This folding arm carries one motor, its gear and a rotor on a small quadcopter. x runs outward from the hinge axis, z up from the motor's axis; sizes in mm.

- Hinge: 4.2 post, seat at z = -4.1, swing 110°. At each end the seat has a notch, 0.32 deep with 30° flanks, from radius 4.5 to 6.6. The arm must hold itself there against 5.1 N mm.
- Body stops meet its sides, 5 off centre.
- Motor: 7 x 16 can, front face at x = 55.7; two 0.7 leads run to the hinge.
- Rotor at x = 66: bush 3 x 2, lower end at z = -5.23; a 15.3 gear turns above z = -3.15.
- Top cover: seam at z = 1.5 up to x = 16, then 2.7; 1.4 x 5 screws from below at x = 19.5 and 33 enter its bosses, which end at z = -2.9.
- Rotor cap: clips over an 18 round and hooks under it at z = -4.5.
- Lift 0.45 N; dusty air, 0 to 40 °C.
- 400,000 a year.

Lift bends the root by only 0.45 x 66 = 30 N mm, so holding the drive true matters more than strength. An open trough in injection-moulded ABS does it in one piece, with 1.1 mm walls and the drive loaded from above.

The detent is part of the root's 2 mm floor: a tongue 5 wide and 8.6 long that tapers to 1 mm, with a 0.4 mm ridge below. At about 20 N/mm it presses 8 N, and a 30° flank at radius 5.5 turns that into 25 N mm before friction, five times the rotor's drag. The slit weakens the floor, so the side walls there grow to 1.8 mm.

Three saddles grip the can between cheeks 6.92 apart, and ribs stop it at both ends. The bush sits in a six-sided hole, 2.93 across flats, which crushes locally instead of splitting the boss. Slots under the motor let heat out.

The part in FreeCAD (millimetres):

```python
"""Rear arm."""

import FreeCAD as App
import Part
from FreeCAD import Vector
from math import cos, pi, radians, sin, sqrt, tan

SHELL = 1.1
DRAFT = 0.6
SIDE_DRAFT = 1.0
LEAD = 0.3  # lead-in chamfer
SIDES = (1, -1)
SMALL_CLEAR = 1.6
SMALL_WELL = 3.0
SMALL_BOSS = 3.2
ARM_L = 66  # hinge to rotor
FRONT_HINGE = (20, -33, 38.5)
DECK_Z = 34.4
POST_BORE = 4.4
RIDGE_X = (4.8, 6.3)
RIDGE_TOP = 0.5
RIDGE_H = 0.4
RIDGE_FLANK = 30
ARM_W = 10
ARM_TOP = 5.5
ARM_SEAM = 2.7
ARM_CHAMFER = 1.1
ROOT_UNDER, ROOT_SEAM, ROOT_FLOOR, ROOT_END, ROOT_LAP = DECK_Z - FRONT_HINGE[2], 1.5, 2, 13.5, 16
ROOT_WALL = 1.8  # beside the detent's tongue
VENT_X, VENT_PITCH, VENT_W, VENT_Y, VENTS = 38, 4.7, 2.2, 2.1, 3
TONGUE_X, TONGUE_W, TONGUE_TIP, TONGUE_R, TONGUE_SLIT = (4.4, 13), 5, 1, 1.2, 0.6  # it tapers from the floor's thickness
ARM_SCREW_XS, ARM_SCREW_Z, ARM_BOSS_Z = (19.5, 33), -4, -2.9
POD_D = 18
POD_UNDER = -4.5
MOTOR_D = 7
MOTOR_L = 16
MOTOR_X, MOTOR_PLAY = ARM_L - 10.3, 0.3
SADDLE_XS, SADDLE_T = (VENT_X + VENT_PITCH / 2, VENT_X + 1.5 * VENT_PITCH, MOTOR_X - 1.2), 1.15
MOTOR_PRESS, SADDLE_TOP = 0.08, 1.8  # the saddles' cheeks squeeze the can from both sides
GEAR_HUB_Z = (-3.15, 3.9)
DISH_R = (2.2, 4.2)
DISH_RELIEF = 0.2
BUSH_PRESS = 0.07
BUSH_D = 3
BUSH_L = 2
END_PLAY = 0.08
LOW_BUSH_Z = GEAR_HUB_Z[0] - END_PLAY - BUSH_L


def polygon(points):
    """A closed wire through the points."""
    return Part.makePolygon([*points, points[0]])


def prism(points, way, r=0):
    """A polygon, extruded along way, with its corners rounded."""
    solid = Part.Face(polygon(points)).extrude(way)
    if r:
        corners = [e for e in solid.Edges if (e.Vertexes[1].Point - e.Vertexes[0].Point).cross(way).Length < 1e-6]
        solid = solid.makeFillet(r, corners)
    return solid


def whole(half):
    """The corners of a symmetric outline, from those on its +x side."""
    return [*half, *[(-x, y) for x, y in reversed(half)]]


def rect(x0, x1, y0, y1):
    return [(x0, y0), (x1, y0), (x1, y1), (x0, y1)]


def drawn_in(points, inset):
    """The corners of a convex outline, drawn in by inset."""
    corners = []
    for k, p in enumerate(points):
        before = (p - points[k - 1]).normalize()
        after = (points[(k + 1) % len(points)] - p).normalize()
        corners.append(p + (after - before) * (inset / before.cross(after).Length))
    return corners


def pad(plan, z0, z1, angle=0, r=0):
    """The plan extruded from z0 to z1; it narrows on the way by the draft angle."""
    points = [Vector(x, y, z0) for x, y in plan]
    way = Vector(0, 0, z1 - z0)
    if not angle:
        return prism(points, way, r)
    far = [p + way for p in drawn_in(points, abs(z1 - z0) * tan(radians(angle)))]
    return Part.makeLoft([polygon(points), polygon(far)], True, True)


def along_x(section, x0, x1):
    """A section in (y, z), extruded from x0 to x1."""
    return prism([Vector(x0, y, z) for y, z in section], Vector(x1 - x0, 0, 0))


def along_y(section, y0, y1, r=0):
    """A section in (x, z), extruded from y0 to y1."""
    return prism([Vector(x, y0, z) for x, z in section], Vector(0, y1 - y0, 0), r)


def turned(profile):
    """A round solid about z, from its outline in (radius, z), bottom to top."""
    parts = []
    for (r0, z0), (r1, z1) in zip(profile, profile[1:]):
        if r0 == r1:
            parts.append(Part.makeCylinder(r0, z1 - z0, Vector(0, 0, z0)))
        else:
            parts.append(Part.makeCone(r0, r1, z1 - z0, Vector(0, 0, z0)))
    return parts[0].fuse(parts[1:]) if len(parts) > 1 else parts[0]


def pin(d, z0, z1, angle=DRAFT, tip=0, mouth=0, x=0):
    """A round boss or core pin, d across at z0. tip chamfers its far end, mouth flares its root."""
    way, r0, r1 = (1 if z1 > z0 else -1), d / 2, d / 2 - abs(z1 - z0) * tan(radians(angle))
    root = [(r0 + mouth, z0), (r0, z0 + way * mouth)] if mouth else [(r0, z0)]
    end = [(r1, z1 - way * tip), (r1 - tip, z1)] if tip else [(r1, z1)]
    return turned([*root, *end][::way]).translated(Vector(x, 0, 0))


def ridge(xs, high):
    """The detent's ridge, or its notch: it runs away from the hinge, and hangs under z = 0."""
    return along_x(whole([(RIDGE_TOP / 2, -high), (RIDGE_TOP / 2 + high / tan(radians(RIDGE_FLANK)), 0)]), *xs)


def arm_body(x1, under, inset=0.0):
    """The arm from its seam down to under, with a round end about the hinge."""
    half, high = ARM_W / 2 - inset, ARM_SEAM - under
    narrow = high * tan(radians(SIDE_DRAFT))
    wires = []
    for z, d in ((under, narrow), (ARM_SEAM, 0)):
        wires.append(polygon([Vector(x, y, z) for x, y in rect(0, x1 - d, d - half, half - d)]))
    end = Part.makeCone(half - narrow, half, high, Vector(0, 0, under), Vector(0, 0, 1), 180)
    end.rotate(Vector(0, 0, 0), Vector(0, 0, 1), 90)
    return Part.makeLoft(wires, True, True).fuse(end).removeSplitter()


def arm_trough(inset=0.0):
    """The outer body of the arm's lower shell with its pod, or the room inside it."""
    under, root, corner = -ARM_TOP + inset, ROOT_UNDER + inset * ROOT_FLOOR / SHELL, ARM_W / 2 - ARM_CHAMFER - inset * 0.5
    end = ARM_L - POD_D / 2 + 2.5
    trough = arm_body(end, under, inset)
    trough = trough.common(along_x(whole([(corner - 0.15, under), (corner + 3, under + 3.15), (corner + 3, ARM_SEAM)]), -10, ARM_L))
    trough = trough.cut(along_y([(-10, root), (ROOT_END + inset * 0.5, root), (ROOT_END + inset * 0.5 + 6, root - 6), (-10, root - 6)], -10, 10, 1.5))
    foot = end - 1.3 - inset * 0.5  # the floor ramps up to the pod's
    trough = trough.cut(along_y([(foot, under), (foot + 1, under + 1), (ARM_L, under + 1), (ARM_L, under)], -10, 10))
    trough = trough.fuse(pin(POD_D - 1.9 * inset, ARM_SEAM, POD_UNDER + inset, SIDE_DRAFT, x=ARM_L))
    return trough.removeSplitter()


def vent_xs():
    return [VENT_X + k * VENT_PITCH for k in range(VENTS)]


def under_vents():
    return [pad(rect(x - VENT_W / 2, x + VENT_W / 2, s * (VENT_Y + 0.4), s * 7), -ARM_TOP - 1, -ARM_TOP + 1.9, r=0.8) for x in vent_xs() for s in SIDES]


def wire_window():
    return pad(rect(-7, -2.9, -2.6, 2.6), ARM_SEAM, ROOT_UNDER + ROOT_FLOOR, DRAFT)


def motor_room():
    length = MOTOR_L + MOTOR_PLAY
    return Part.makeCylinder(MOTOR_D / 2, length, Vector(MOTOR_X - length, 0, 0), Vector(1, 0, 0))


def saddle_room():
    """The can bottoms on a round seat, between two cheeks that are a little too close and lead it in."""
    cheek = (MOTOR_D - MOTOR_PRESS) / 2
    span = (MOTOR_X - MOTOR_L - MOTOR_PLAY, MOTOR_X)
    room = motor_room().common(along_x(rect(-cheek, cheek, -MOTOR_D, 0), *span))
    lead = along_x(whole([(cheek, 0), (cheek + 0.01, 0.6), (ARM_W / 2 - SHELL + 0.05, SADDLE_TOP), (ARM_W / 2 - SHELL + 0.05, ARM_SEAM)]), *span)
    return room.fuse(lead).removeSplitter()


def tongue_room():
    """Frees the detent's tongue from the root's floor: a slit with round ends, and the taper of the tongue's top."""
    (tip, root), half, floor = TONGUE_X, TONGUE_W / 2, ROOT_UNDER + ROOT_FLOOR
    x, y, z = tip + TONGUE_R, half - TONGUE_R, -ARM_TOP  # centre of the tongue's round corners
    edges = []
    for r in (TONGUE_R, TONGUE_R + TONGUE_SLIT):
        edges.append(Part.LineSegment(Vector(x - r, -y, z), Vector(x - r, y, z)).toShape())
        for s in SIDES:
            middle = Vector(x - r * sqrt(0.5), s * (y + r * sqrt(0.5)), z)
            edges.append(Part.Arc(Vector(x - r, s * y, z), middle, Vector(x, s * (y + r), z)).toShape())
            edges.append(Part.LineSegment(Vector(x, s * (y + r), z), Vector(root, s * (y + r), z)).toShape())
    for s in SIDES:
        middle = Vector(root + TONGUE_SLIT / 2, s * (half + TONGUE_SLIT / 2), z)
        edges.append(Part.Arc(Vector(root, s * half, z), middle, Vector(root, s * (half + TONGUE_SLIT), z)).toShape())
    slit = Part.Face(Part.Wire(Part.sortEdges(edges)[0])).extrude(Vector(0, 0, floor - z))
    taper = along_y([(tip, ROOT_UNDER + TONGUE_TIP), (root, floor), (tip, floor)], -half, half)
    taper = taper.common(pad(rect(tip, root + 6, -half, half), ROOT_UNDER, floor, r=TONGUE_R))
    return taper.fuse(slit).removeSplitter()


def bush_seat(z0, z1):
    """A six-sided hole: the bush crushes the middle of each flat."""
    r = (BUSH_D - BUSH_PRESS) / 2 / cos(pi / 6)
    seat = pad([(r * cos(k * pi / 3), r * sin(k * pi / 3)) for k in range(6)], z0, z1)
    return seat.fuse(pin(BUSH_D + 0.4, z0, z0 + (LEAD if z1 > z0 else -LEAD), angle=45))


floor, pod_floor = -ARM_TOP + SHELL, POD_UNDER + SHELL
arm = arm_trough()
arm = arm.cut([arm_trough(SHELL), wire_window(), pad(rect(-7, ROOT_LAP, -7, 7), ROOT_SEAM, ARM_TOP)])

# the root's thick walls
inner = ARM_W / 2 - ROOT_WALL
limit = arm_trough(SHELL / 2)
walls = []
for s in SIDES:
    wall = pad([(-2, s * 4.3), (1.5, s * inner), (ROOT_END + 1, s * inner), (ROOT_END + 7, s * 4.3)], floor - 0.1, ROOT_SEAM, DRAFT)
    walls.append(wall.common(limit))
arm = arm.fuse(walls).removeSplitter()

arm = arm.cut(under_vents())
arm = arm.cut(pin(POST_BORE, ROOT_UNDER, ROOT_UNDER + ROOT_FLOOR, angle=0, mouth=LEAD))
arm = arm.cut(tongue_room())
arm = arm.fuse(ridge(RIDGE_X, RIDGE_H).translated(Vector(0, 0, ROOT_UNDER))).removeSplitter()

for x in ARM_SCREW_XS:
    arm = arm.fuse(pin(SMALL_WELL + 2.3, floor, ARM_BOSS_Z + 0.5, x=x)).removeSplitter()
    arm = arm.cut(pin(SMALL_WELL, -ARM_TOP, ARM_SCREW_Z, x=x))
    arm = arm.cut(pin(SMALL_CLEAR, ARM_SCREW_Z, ARM_BOSS_Z, angle=0, x=x))
    arm = arm.cut(pin(SMALL_BOSS + 0.15, ARM_BOSS_Z + 0.5, ARM_BOSS_Z, angle=0, x=x))

# the motor's saddles and end stops
saddles = pad(rect(MOTOR_X - MOTOR_L - MOTOR_PLAY - SHELL, SADDLE_XS[0], -2, 2), floor, -2.2)
saddles = saddles.fuse([pad(rect(x - SADDLE_T / 2, x + SADDLE_T / 2, -4.4, 4.4), floor, SADDLE_TOP, DRAFT) for x in SADDLE_XS])
saddles = saddles.cut(saddle_room())
arm = arm.fuse([saddles, pad(rect(MOTOR_X, MOTOR_X + SHELL, -4.4, 4.4), floor, -2.3)]).removeSplitter()

# seat of the lower bush
arm = arm.fuse(pin(BUSH_D + 2.5, POD_UNDER, LOW_BUSH_Z - SHELL, tip=LEAD, x=ARM_L)).removeSplitter()
arm = arm.cut(bush_seat(pod_floor, LOW_BUSH_Z).translated(Vector(ARM_L, 0, 0)))
dish = turned([(DISH_R[1], pod_floor - DISH_RELIEF), (DISH_R[1] + DISH_RELIEF, pod_floor)])
dish = dish.cut(turned([(DISH_R[0] + DISH_RELIEF, pod_floor - DISH_RELIEF), (DISH_R[0], pod_floor)]))
arm = arm.cut(dish.translated(Vector(ARM_L, 0, 0)))

result = arm.removeSplitter()
Part.show(result)
```
